- Handle that draws a drive tray into its bay and ejects it: 100 N over 5 mm, with 25 N at the hand. 200,000 a year.
- Datum, mm, shut: drive centreline x = 0, frame's front y = 0, underside z = 0. Room forward to y = -11.
- Pivot: 2.7 pin at (46.8, 2.2), in frame lugs at z 4.2-6.6 and 18.4-20.8; between them a frame wall at x = 42.1 can stop it at 60 degrees.
- Bay's right lip: from x = 52.85 outwards, y = -1 to 1.5, with cut-outs behind.
- Catch: nose to x = -27.1, rear face y = 2.4, z = 10.8 to 14.2.
- Cover: plate at y = -2.5, open from x = -29 to -23.3 at z 7.7-17.3, and on to x = 31 at z 4-21; block ends at x = -30.7, y = -9, sloping 45 degrees; leaves at z 2.7-4.1 and 20.9-22.3.
- Opening spring: leg bears near x = 36, y = -7; 62 N mm.
- Passes 0.55 l/s of air.
- 50 N at the free end with the tray jammed.

The leverage sets the layout: a 77 mm arm against claws 9 mm from the pivot. Closing takes (100 x 9 + 62) / 77 = 12.5 N before friction. The claws draw 7 mm, and heels in front of the lip eject 6.

It is a painted zinc die casting, stiff and strong in thin sections, with two slides. Four vents of 10.4 x 12.5 give 520 mm², so the air moves at 1.1 m/s. The plate round them is 3 thick, with a rim behind it. Beside the last vent the jam load gives 50 x 56 = 2,800 N mm on about 23 mm³, or 120 MPa, against a yield near 220.

Ears outside the frame's lugs and tails inside them share the pin, which keeps its bending low. The tails' slanted faces meet the frame's wall at 60 degrees. A hard pull on the open lever loads them most, and needs a test.

At the left, a tongue passes through the cover. Its hook has a square holding face and a 45-degree lead-in.

The model, in CadQuery:

```python
"""Lever. Zinc die casting. Its two claws draw the tray into the bay; the catch holds the hook on its tongue."""

import cadquery as cq
from math import cos, radians, sin, tan

RIGHT = 52.6
HEIGHT = 25
MID = HEIGHT / 2
DRAFT, CORE_DRAFT, CORE_R, EDGE_R = 0.5, 1.5, 1, 0.4
PLAY, GAP = 0.2, 0.5  # a running fit, and room between things that don't touch
KNUCKLE_NOSE = [(42.3, 0), (43.6, -1.3), (49, -1.3)]
CELL_X = (42.1, 50.8)
FACE = -9
FACE_H = 13
BROW = -4.5
SEAM_X = -30.3
BROW_R = 0.8
PIVOT, OPEN = (46.8, 2.2), 60  # the claws draw 7 mm at about 9:1 and the heels eject 6
LEVER_BACK, LEVER_WAIST, LEVER_END = -3, -6, 52
LEVER_FRONT = [(SEAM_X, FACE), (-26.2, FACE), (-23.2, LEVER_WAIST), (26.2, LEVER_WAIST), (29.3, FACE), (46.5, FACE), (LEVER_END, BROW)]
VENT, VENT_X, VENT_PITCH, VENTS, VENT_R = (10.4, 12.5), 1.5, 12.85, 4, 0.8
GROOVE, GROOVE_AT = (14.5, 0.8, 0.5), (37.8, 8.3)
EAR_T, EAR_Y, CLAW_TIP, CLAW_ROOT, THROAT_R, CLAW_R = 2.5, 6.8, (55.8, 1.8), (53.2, 1.6), 5, 6
EAR = [(52.8, EAR_Y), (44.4, EAR_Y), (43, 4.3), (42.8, LEVER_BACK), (50.7, LEVER_BACK)]
HEEL_X, HEEL_GAP, HEEL_TIP = 50.4, 14, (53, -3.7)
LEVER_RIB, LEVER_CORE = (-22.8, 28, 16.1, -0.5), (30.5, 46.5, -7.2, 11)
TONGUE_X, TONGUE_H, TONGUE_END, HOOK_X, HOOK_Y = (-26.6, -24.3), 8, 5, -28.3, 2.6
TAIL_X, TAIL_Z, TAIL_STOP_Y = 43.6, (6.7, 9.3), (8.8, 4)  # the lower tail; the upper one mirrors it
PIN_HOLE = 2.8
PIN_SINK = 4


def slope(angle):
    return tan(radians(angle))


def prism(x0, x1, z0, z1, y0, y1, draft=DRAFT, radius=0):
    """A block that narrows by the draft on its way from y0 to y1; a negative draft widens it."""
    if draft < 0:
        more = abs(y1 - y0) * slope(-draft)
        return prism(x0 - more, x1 + more, z0 - more, z1 + more, y1, y0, -draft, radius)
    end = cq.Sketch().rect(x1 - x0, z1 - z0)
    if radius:
        end = end.vertices().fillet(radius)
    plane = cq.Plane(((x0 + x1) / 2, y0, (z0 + z1) / 2), (1, 0, 0), (0, y1 - y0, 0))
    block = cq.Workplane(plane).placeSketch(end).extrude(abs(y1 - y0), taper=draft)
    if radius:
        block = block.faces(">Y" if y1 > y0 else "<Y").edges().fillet(EDGE_R)
    return block


def centred(height):
    return MID - height / 2, MID + height / 2


def swung(x, y, angle):
    """A point of the lever, turned about the pivot."""
    dx, dy, turn = x - PIVOT[0], y - PIVOT[1], radians(angle)
    return PIVOT[0] + dx * cos(turn) - dy * sin(turn), PIVOT[1] + dx * sin(turn) + dy * cos(turn)


def nose(flat_from, flat_to):
    """The lever's faceted side view, which is highest at flat_from."""
    drop = abs(flat_to - flat_from) * slope(2 * DRAFT)
    upper = sorted([(FACE, MID + FACE_H / 2), (flat_from, HEIGHT), (flat_to, HEIGHT - drop)])
    return (
        cq.Workplane("YZ")
        .polyline(upper + [(y, HEIGHT - z) for y, z in upper[::-1]])
        .close()
        .extrude(2 * RIGHT, both=True)
        .edges("|X and <Y")
        .fillet(BROW_R)
    )


def vents(more=0):
    """The row of vents, each wider by more on every side."""
    return (
        cq.Sketch()
        .rarray(VENT_PITCH, 1, VENTS, 1)
        .rect(VENT[0] + 2 * more, VENT[1] + 2 * more)
        .reset()
        .vertices()
        .fillet(VENT_R + more)
    )


lever = (
    cq.Workplane("XY")
    .polyline([*LEVER_FRONT, HEEL_TIP, (HEEL_TIP[0], LEVER_BACK), (SEAM_X + LEVER_BACK - FACE, LEVER_BACK)])
    .close()
    .extrude(HEIGHT)
)

# ears and claws
ears = (
    cq.Workplane("XY")
    .polyline(EAR)
    .radiusArc(CLAW_ROOT, THROAT_R)
    .lineTo(*CLAW_TIP)
    .radiusArc(EAR[0], -CLAW_R)
    .close()
    .extrude(HEIGHT)
)
inner = (EAR_Y - LEVER_BACK) * slope(2 * DRAFT)
between_ears = (
    cq.Workplane("YZ")
    .polyline([(LEVER_BACK, EAR_T), (EAR_Y, EAR_T - inner), (EAR_Y, HEIGHT - EAR_T + inner), (LEVER_BACK, HEIGHT - EAR_T)])
    .close()
    .extrude(2 * RIGHT)
)
lever = lever.union(ears).cut(between_ears).intersect(nose(BROW, EAR_Y))

# tongue and hook
tongue = (
    cq.Workplane("XY")
    .polyline([(TONGUE_X[0], LEVER_WAIST), (TONGUE_X[1], LEVER_WAIST), (TONGUE_X[1] - PLAY, TONGUE_END), (TONGUE_X[0] - PLAY, TONGUE_END),
               (HOOK_X, TONGUE_END - TONGUE_X[0] + PLAY + HOOK_X), (HOOK_X, HOOK_Y), (TONGUE_X[0], HOOK_Y)])
    .close()
    .extrude(HEIGHT)
    .intersect(prism(SEAM_X, 0, *centred(TONGUE_H), LEVER_WAIST, TONGUE_END, 2 * DRAFT))
)
lever = lever.union(tongue)

# rim behind the vents, vents, core, the gap between the heels, and the groove
lever = lever.union(prism(*LEVER_RIB[:2], *centred(LEVER_RIB[2]), LEVER_BACK, LEVER_RIB[3], CORE_DRAFT))
vent_fronts = cq.Workplane("XZ", origin=(VENT_X, BROW, MID)).placeSketch(vents()).extrude(BROW - LEVER_WAIST)
vent_backs = (
    cq.Workplane("XZ", origin=(VENT_X, 0, MID))
    .placeSketch(vents(-BROW * slope(2 * CORE_DRAFT)))
    .extrude(-BROW, taper=2 * CORE_DRAFT)
)
groove = cq.Workplane("XZ", origin=(0, FACE, 0)).pushPoints([GROOVE_AT]).slot2D(*GROOVE[:2]).extrude(-GROOVE[2])
lever = (
    lever.cut(vent_fronts)
    .cut(vent_backs)
    .cut(prism(*LEVER_CORE[:2], *centred(LEVER_CORE[3]), LEVER_BACK, LEVER_CORE[2], 2 * CORE_DRAFT, CORE_R))
    .cut(prism(HEEL_X, HEEL_TIP[0], *centred(HEEL_GAP), LEVER_BACK, FACE, -CORE_DRAFT))
    .cut(groove)
)

# two tails round the pin, whose slanted faces meet the frame's wall when the lever is open
stop = [swung(CELL_X[0] + (y - KNUCKLE_NOSE[-1][1]) * slope(CORE_DRAFT), y, -OPEN) for y in TAIL_STOP_Y]
root, tip = LEVER_CORE[2] - PLAY, stop[0][1]
for low, high in (TAIL_Z, [HEIGHT - z for z in TAIL_Z[::-1]]):
    tail = (
        cq.Workplane("XY")
        .polyline([(TAIL_X, root), (PIVOT[0], root), (HEEL_X, LEVER_BACK), (HEEL_X - PLAY, tip - 2 * GAP), *stop,
                   (TAIL_X + PLAY, PIVOT[1] + 2 * GAP)])
        .close()
        .extrude(HEIGHT)
        .intersect(prism(0, RIGHT, low, high, root, tip + GAP, 2 * DRAFT))
    )
    lever = lever.union(tail)

for z, normal in ((HEIGHT, (0, 0, 1)), (0, (0, 0, -1))):
    lever = (
        lever.copyWorkplane(cq.Workplane(cq.Plane((*PIVOT, z), (1, 0, 0), normal)))
        .pushPoints([(0, 0)])
        .cskHole(PIN_HOLE, PIN_SINK, 90, MID)
    )

result = lever
```
